In a toy's drive, this last gear passes torque to a clutch plate below it and must slip on that plate when a child holds the wheels. With the plate's face as Z 0, six radial ridges stand on it, 0.6 mm high with 45-degree flanks and 0.6 mm crests, from 2.9 to 5.1 mm radius; the shaft through the gear is 3.0 mm, a coil spring 4.0 mm across presses down on the gear with 5 N, and the next part above begins at Z 4.4. It is driven at about 167 rpm by a 10-tooth pinion of module 0.5, shifted by +0.3, which lies 11.75 mm away and reaches from Z -0.4 to 4.6; it carries 24 mN·m, slips near 36, and 200,000 are made a year.

The centre distance gives 37 teeth, shifted in by 0.3 to match the pinion. At slip the tooth force is 36 / 9.25 = 3.9 N, about 9 MPa at the root of a 2.4 mm wide tooth, so moulded acetal is ample and slides well on a steel shaft.

The gear has two motions besides driving: it turns on the shaft while slipping, and it climbs the ridges. The bore is therefore 3.08 mm, a running fit. Six grooves in the underside match the ridges with 0.03 mm to spare, so the gear sits on the plate's flat face and not on the crests.

When it slips it rises 0.6 mm, to Z 3.0. That is still inside the pinion's length and 1.4 mm below the next part.

The grooves run from 2.7 to 5.3 mm radius, a little past the ridges at both ends. Nearly 1.8 mm of plastic remains above them. The upper face is flat for the spring.

The part in build123d (millimetres):

```python
"""Output gear."""

import math
from build123d import *

GEAR_PLAY = 0.08
MODULE = 0.5
PINION = 10
OUTPUT_TEETH = 37
SHIFT = 0.3
BACKLASH = 0.06
OUTPUT_W = 2.4
RAMPS, RAMP_H, CLUTCH_R = 6, 0.6, 5.4
SPRING_GUIDE_D = 3
CUT = Mode.SUBTRACT


def polar(radius, angle, about=(0, 0)):
    return about[0] + radius * math.cos(math.radians(angle)), about[1] + radius * math.sin(math.radians(angle))


def outline(corners, grow=0.0):
    """A face through corners (x, y) or (x, y, radius), grown all round."""
    spots = [Vector(p[0], p[1]) for p in corners]
    sense = math.copysign(1, sum(a.cross(b).Z for a, b in zip(spots, spots[1:] + spots[:1])))
    ends = []
    for k, spot in enumerate(spots):
        come, go = (spot - spots[k - 1]).normalized(), (spots[(k + 1) % len(spots)] - spot).normalized()
        turn = math.atan2(come.cross(go).Z, come.dot(go))
        out = Vector(come.Y + go.Y, -come.X - go.X).normalized() * sense
        spot += out * (grow / math.cos(turn / 2))
        if len(corners[k]) < 3 or not corners[k][2]:
            ends.append([spot])
            continue
        bulge = math.copysign(1, turn * sense)
        r = max(corners[k][2] + grow * bulge, 0.1)
        leg = r * math.tan(abs(turn) / 2)
        ends.append([spot - come * leg, spot - out * (bulge * r * (1 / math.cos(turn / 2) - 1)), spot + go * leg])
    edges = []
    for here, there in zip(ends, ends[1:] + ends[:1]):
        edges += [Edge.make_three_point_arc(*here)] if len(here) == 3 else []
        edges.append(Edge.make_line(here[-1], there[0]))
    return Face(Wire(edges))


def turned(profile, at=Plane.XY, side=0):
    """The profile (radius, height) turned about the plane's normal; with a side, only the half that lies on that side of Z = 0."""
    face = profile if isinstance(profile, Face) else outline(profile)
    across = Vector(0, 0, side).cross(at.z_dir) if side else at.x_dir
    drawn = Plane(at.origin, x_dir=across, z_dir=across.cross(at.z_dir)) * face
    return Solid.revolve(drawn, 180 if side else 360, Axis(at.origin, at.z_dir))


ALONG_X = Plane.YZ


def involute(teeth, module, shift, reach, rise=1.0):
    """Points (radius, angle from the tooth's middle) up one flank, at 20 degrees, to so many modules above the pitch circle."""
    pitch, alpha = module * teeth / 2, math.radians(20)
    base, root, tip = pitch * math.cos(alpha), pitch - module * (1.25 - shift), pitch + module * (reach + shift)
    middle = (math.pi / 2 + 2 * shift * math.tan(alpha) - rise * BACKLASH / module) / teeth + math.tan(alpha) - alpha
    start = max(base, root)
    radii = [start + (tip - start) * f for f in (0, 0.2, 0.55, 1)]
    points = [(r, math.degrees(middle - math.tan(math.acos(min(base / r, 1))) + math.acos(min(base / r, 1)))) for r in radii]
    return ([(root, points[0][1])] if root < base - 0.05 else []), points


def spur(teeth, z):
    """The face of a spur gear with a tooth on +X; pinions are shifted out and wheels in."""
    under, curve = involute(teeth, MODULE, SHIFT if teeth == PINION else -SHIFT, 0.88 if teeth == PINION else 1)
    edges, low, step = [], (under + curve)[0], 360 / teeth
    for k in range(teeth):
        up, down = ([polar(r, k * step + way * a) for r, a in under + curve] for way in (-1, 1))
        edges += [Edge.make_spline([Vector(p) for p in side[len(under):]]) for side in (up, down)]
        edges += [Edge.make_line(*side[:2]) for side in (up, down) if under]
        edges += [Edge.make_line(up[-1], down[-1]), Edge.make_line(down[0], polar(low[0], (k + 1) * step - low[1]))]
    return Pos(0, 0, z) * Face(Wire(edges))


def bore(d, z0, z1, lead=0.2):
    """A shaft's hole, with a lead-in at both ends."""
    return turned([(0, z0), (d / 2 + lead, z0), (d / 2, z0 + 0.3), (d / 2, z1 - 0.3), (d / 2 + lead, z1), (0, z1)])


def ramps(z, inner, outer, grow=0.0):
    """The clutch's ridges, with flanks at 45 degrees."""
    section = outline([(-RAMP_H - 0.6 - grow, z - 0.3), (RAMP_H + 0.6 + grow, z - 0.3), (0.3, z + RAMP_H + grow), (-0.3, z + RAMP_H + grow)])
    return [Rot(0, 0, 360 * k / RAMPS) * Solid.extrude(ALONG_X.offset(inner) * section, (outer - inner, 0, 0)) for k in range(RAMPS)]


with BuildPart() as part:
    extrude(spur(OUTPUT_TEETH, 0), OUTPUT_W, dir=(0, 0, 1))
    add(ramps(0, 2.7, CLUTCH_R - 0.1, 0.03), mode=CUT)
    add(bore(SPRING_GUIDE_D + GEAR_PLAY, 0, OUTPUT_W, 0.1), mode=CUT)

result = part.part
```
